Twelve of these hold the two hub plates of a drone 36 mm apart, so we need 2,400 a year.

The plates have 3.2 mm holes. An M3 screw comes in from each side and reaches 5 to 5.5 mm past the plate's inner face. Leads run between the posts, so keep them slim. At worst a single post bears the whole 275 N that the hub carries. The fitter tightens the lower screw first and then the upper one, with the post standing free on the lower plate; it must not spin with the screw. Posts are seen from outside. Mass counts on an aircraft.

A plain round pillar does it, turned from 6 mm bar in 6061 and anodised red. It is cut to 36 mm, because its end faces set the plates' spacing.

Both ends are tapped M3, 8 mm deep, which takes the 5.5 mm of screw with room to spare. The two tap holes together use about 20 mm of the length, so they don't meet.

To stop it spinning, I mill two flats 5 mm apart over the last 6 mm of one end, for a spanner. That is also the weakest section, with some 19 mm² left round the thread. 275 N on it gives about 15 MPa, so nothing calls for a thicker post or for steel.

The model, in CadQuery:

```python
"""Post."""

import cadquery as cq

PITCH = {2: 0.4, 2.5: 0.45, 3: 0.5, 8: 1}
PLATE_GAP = 36
POST_D = 6
POST_THREAD = 8
POST_FLATS, POST_FLAT_L = 5, 6  # for a spanner


def drill_depth(size, thread):
    return thread + 3 * PITCH[size]


def tapped(size, thread):
    """A blind thread, with the tap drill's run-out and point under it."""
    core, deep = (size - PITCH[size]) / 2, drill_depth(size, thread)
    return (
        cq.Workplane("XZ")
        .polyline([(0, 0), (size / 2, 0), (size / 2, thread), (core, thread), (core, deep), (0, deep + 0.6 * core)])
        .close()
        .revolve(360, (0, 0), (0, 1))
    )


thread = tapped(3, POST_THREAD)

piece = (
    cq.Workplane("XY")
    .circle(POST_D / 2)
    .extrude(PLATE_GAP)
    .faces(">Z")
    .workplane()
    .rarray(1, POST_FLATS + POST_D, 1, 2)
    .rect(2 * POST_D, POST_D)
    .cutBlind(-POST_FLAT_L)
    .cut(thread)
    .cut(thread.mirror("XY").translate((0, 0, PLATE_GAP)))
)

result = piece
```
